In a box stacker, gripping arms slide in and out on steel rods of 29.6 mm. Each rod runs in two plain bushes, 30 mm bore, 34 mm outside and 30 mm long, and this part holds the pair in line. It is carried by a 10 mm steel plate at its outer end, whose hole can be made to suit. Measured from that plate's outer face, the rod at full reach bears 441 N of boxes 518 mm inwards and 147 N of the arm's own weight 435 mm inwards, and its rear end stands 1 mm outside; when drawn back, the arm comes to within 284 mm. Two of the six in each line guide upright pins instead, under less load. Everything gets wet. Thirty a year.

A load so far out makes the distance between the bushes the main question. The sleeve is 120 mm long and flush with the plate's outer face, so the rod still fills both bushes at full reach. With each bush 2 mm inside its end, their middles are 86 mm apart. The outer bush then bears (441 x 415 + 147 x 332) / 86 = 2.7 kN and the inner one 3.3 kN, or 3.6 MPa on 30 x 30 mm, which a polymer bush carries easily.

The sleeve is turned from stainless 304 hollow bar with a smaller bore, and is 50 mm outside and 34 mm inside when finished. The 8 mm wall is stiff enough to be welded into the 10 mm plate and still hold a press fit.

Welding pulls the bore slightly out of round, so it is first bored to 33.7 mm only, and reamed to 34 mm for the bushes afterwards. One straight bore from end to end lets a single pass of the reamer line up both seats.

The part in FreeCAD (millimetres):

```python
"""Guide sleeve."""

import FreeCAD as App
import Part
from FreeCAD import Vector

SLEEVE_D = 50
SLEEVE_L = 120
BUSH_D = 34

outside = Part.makeCylinder(SLEEVE_D / 2, SLEEVE_L)
bore = Part.makeCylinder(BUSH_D / 2, SLEEVE_L)

result = outside.cut(bore)
Part.show(result)
```
